- Weather skin for a patrol robot's torso: IP54, sun, -10 to +40 °C. 100 a year.
- Datum: the middle of the underside of a shelf, 341.6 wide, 444.6 long and 2 mm thick, which closes it below.
- Four 20 mm square masts at x ±50, y ±92 end 274 mm up. The head's floor lies at 277. Sleeves 10 mm across carry its weight to the masts.
- Cables rise there through an opening of 64 × 130 mm.
- Front: a 236 × 158 mm display, read by people standing, centred 133 mm up the face. M4 threads on a 75 mm square; central plug 16 × 10.
- Rear: a hatch 180 mm high, 294 wide below and 204 above, starting 17 mm up the face. M4 screws at (0, ±90; 187), (±114; 107), (0, ±128; 27).
- Right: four microphones at ±17, ±16 about a point 24 mm forward, 139 mm up.

A skin this large, at 100 a year, suits thermoforming: one single-sided tool, then a router for the openings. ASA withstands the sun.

The form is a pyramid with a neck. From 350 × 454 mm at the foot it narrows to 244 × 286 at 197 mm up. The ends lean 23°, which tilts the display towards someone standing; the sides lean 15°. All this releases easily from the tool. The neck, 160 × 252 mm, encloses the masts and needs 2° of draft.

The 3 mm wall fills the gap between masts and head, but carries nothing there: the sleeves pass through 10.5 mm holes. At the foot the walls close to about 0.6 mm from the shelf's upper edge, so the shelf centres the shell.

The rear opening stays 20 mm inside the hatch's edge all round. That leaves a rim for the screws and an opening 140 mm high for a hand. Behind the display, a 24 mm hole passes the plug.

CAD program (CadQuery, mm):

```python
"""Torso shell. z = 0 is the ground, so the shelf's underside, the brief's datum, lies at z = 688; +y is the robot's front, +x its right."""

import math
import cadquery as cq

WALL = 3
DRAFT = 2  # upright shell walls lean in to leave the forming tool
CLEAR = {3: 3.4, 4: 4.5, 5: 5.5, 6: 6.6, 8: 9}  # clearance holes
CORNERS = ((1, 1), (-1, 1), (-1, -1), (1, -1))
WAIST_TOP = 688
TORSO_Z, SHOULDER_Z, NECK_TOP = WAIST_TOP, 885, 965
TORSO_W, TORSO_L, SHOULDER_W, SHOULDER_L, TORSO_R = 350, 454, 244, 286, 22
NECK_W, NECK_L, NECK_R, NECK_OPENING = 160, 252, 22, (64, 130, 16)
MIC_HOLES, MIC_HOLE_D = [(a * 17, b * 16) for a, b in CORNERS], 5
MIC_AT = (24, 139)  # on the right flank: along the robot, and up the slope
SCREEN_AT = 133
VESA = 75
HATCH_FROM = 17
HATCH_TO = 197
HATCH_HALF = (147, 102)
HATCH_RIM = 20
HATCH_SCREWS = [(-90, 187), (0, 187), (90, 187), (-114, 107), (114, 107), (-128, 27), (0, 27), (128, 27)]
MAST_AT = (50, 92)


def tan(degrees):
    return math.tan(math.radians(degrees))


def sin(degrees):
    return math.sin(math.radians(degrees))


def cos(degrees):
    return math.cos(math.radians(degrees))


def level(z):
    return cq.Plane((0, 0, z), (1, 0, 0), (0, 0, 1))


def four(x, y):
    return [(a * x, b * y) for a, b in CORNERS]


def rounded_rect(width, length, radius):
    return cq.Sketch().rect(width, length).vertices().fillet(radius)


def holes(spots, d, plane):
    """Cutters for round holes, 5 to each side of the plane."""
    return cq.Workplane(plane).workplane(offset=-5).pushPoints(spots).circle(d / 2).extrude(10)


AHEAD = (0, 1, 0)
BACK = (0, -1, 0)
RIGHT = (1, 0, 0)
SIDE_LEAN = math.degrees(math.atan2((TORSO_W - SHOULDER_W) / 2, SHOULDER_Z - TORSO_Z))
END_LEAN = math.degrees(math.atan2((TORSO_L - SHOULDER_L) / 2, SHOULDER_Z - TORSO_Z))


def flank(way, reach, z, lean):
    """A leaning outer face: x runs to the right of someone who looks at it, y up the slope, z outward."""
    return cq.Plane((way[0] * reach, way[1] * reach, z), (-way[1], way[0], 0), (way[0] * cos(lean), way[1] * cos(lean), sin(lean)))


TORSO_FRONT, TORSO_REAR = (flank(way, TORSO_L / 2, TORSO_Z, END_LEAN) for way in (AHEAD, BACK))
TORSO_RIGHT = flank(RIGHT, TORSO_W / 2, TORSO_Z, SIDE_LEAN)


def torso_prism(plane, width, lean, t):
    """A long bar with the torso's leaning outline, seen along the plane's normal."""
    low, high = TORSO_Z - 30, SHOULDER_Z - t
    half_low, half_high = (width / 2 - (z - TORSO_Z) * tan(lean) - t / cos(lean) for z in (low, high))
    return (
        cq.Workplane(plane)
        .polyline([(-half_low, low), (half_low, low), (half_high, high), (-half_high, high)])
        .close()
        .extrude(400, both=True)
    )


def torso_body(t):
    below = cq.Workplane("XY").box(1000, 1000, TORSO_Z, centered=(True, True, False))
    neck = (
        cq.Workplane(level(SHOULDER_Z - 10))
        .placeSketch(rounded_rect(NECK_W - 2 * t, NECK_L - 2 * t, NECK_R - t))
        .extrude(NECK_TOP - t - SHOULDER_Z + 10, taper=DRAFT)
    )
    return (
        torso_prism("XZ", TORSO_W, SIDE_LEAN, t)
        .intersect(torso_prism("YZ", TORSO_L, END_LEAN, t))
        .edges()
        .filter(lambda e: e.BoundingBox().zlen > 1)
        .fillet(TORSO_R - t)
        .faces(">Z")
        .edges()
        .fillet(10 - t)
        .cut(below)
        .union(neck)
        .faces(">Z")
        .edges()
        .fillet(7 - t)
    )


def hatch_outline(less=0):
    slant = (HATCH_HALF[0] - HATCH_HALF[1]) / (HATCH_TO - HATCH_FROM)
    low, high = HATCH_HALF[0] - less * (1 + slant), HATCH_HALF[1] - less * (1 - slant)
    points = [(-low, HATCH_FROM + less), (low, HATCH_FROM + less), (high, HATCH_TO - less), (-high, HATCH_TO - less)]
    return cq.Sketch().polygon(points + points[:1]).vertices().fillet(9)


VESA_HOLES = [(x, SCREEN_AT + y) for x, y in four(VESA / 2, VESA / 2)]
MIC_SPOTS = [(MIC_AT[0] + x, MIC_AT[1] + y) for x, y in MIC_HOLES]
SCREEN_PORT, SLEEVE_HOLE = 24, 10.5  # where a screw of the frame passes a shell, metal in this hole takes its pull

neck_opening = cq.Workplane(level(NECK_TOP - 5)).placeSketch(rounded_rect(*NECK_OPENING)).extrude(10)
hatch_opening = cq.Workplane(TORSO_REAR).workplane(offset=-5).placeSketch(hatch_outline(HATCH_RIM)).extrude(10)

result = (
    torso_body(0)
    .cut(torso_body(WALL))
    .cut(neck_opening)
    .cut(holes(four(*MAST_AT), SLEEVE_HOLE, level(NECK_TOP)))
    .cut(hatch_opening)
    .cut(holes(HATCH_SCREWS, CLEAR[4], TORSO_REAR))
    .cut(holes(VESA_HOLES, CLEAR[4], TORSO_FRONT))
    .cut(holes([(0, SCREEN_AT)], SCREEN_PORT, TORSO_FRONT))
    .cut(holes(MIC_SPOTS, MIC_HOLE_D, TORSO_RIGHT))
)
```
